Between the input and output stages of a server supply, about 590 W flows through a 390 V direct-current rail, fed in pulses at twice the mains frequency. This part has to smooth the rail to within 15 V from crest to trough at 50 Hz mains, carrying about 4 A of ripple in air of up to 65 °C. It solders into two 1.3 mm holes 10 mm apart across the unit. Above the board there are 29 mm, a film wall stands 13.2 mm to one side of the holes' midpoint, and the free strip of board runs forward from the holes for 60 mm.

The rail's current is 590 / 390 = 1.5 A. With 470 µF the swing at 50 Hz mains is 1.5 / (2π × 50 × 470 µF), about 10 V, inside the 15 allowed. An aluminium electrolytic is the only common type that packs this much at 450 V into the space, and a 105 °C grade suits the warm air.

The can is 25 mm in diameter and 55 long. Standing, it would be nearly twice as tall as the room above the board, so it lies down, pointing forward from its holes. Its axis is then 12.5 mm up, and its flank 0.7 mm from the film wall.

The two 1 mm leads leave the can's rear end at the height of its axis and drop to the board 2 mm behind it. They can't hold 45 g against shocks alone, so the can is also glued down.

The model, in FreeCAD:

```python
"""Bulk capacitor."""

import FreeCAD as App
import Part
from FreeCAD import Vector

BOARD_T = 1.6
SOLDERED = {
    "C6": ((57.3, 125.5), 1, {1: (5, 0), 2: (-5, 0)}),
}
LEAD_L = BOARD_T + 1.2

d, length = 25, 55
_, lead, leads = SOLDERED["C6"]

can = Part.makeCylinder(d / 2, length, Vector(0, -2, d / 2), Vector(0, -1, 0))
rims = [e for e in can.Edges if isinstance(e.Curve, Part.Circle)]
can = can.makeFillet(1.2, rims)

pins = [
    Part.makeCylinder(lead / 2, LEAD_L + d / 2, Vector(x, y, -LEAD_L))
    for x, y in leads.values()
]
bends = [
    Part.makeBox(
        1.2 * lead,
        3.4,
        1.2 * lead,
        Vector(x - 0.6 * lead, -1 - 3.4 / 2, d / 2 - 0.6 * lead),
    )
    for x, _ in leads.values()
]

result = can.multiFuse(bends + pins).removeSplitter()
Part.show(result)
```
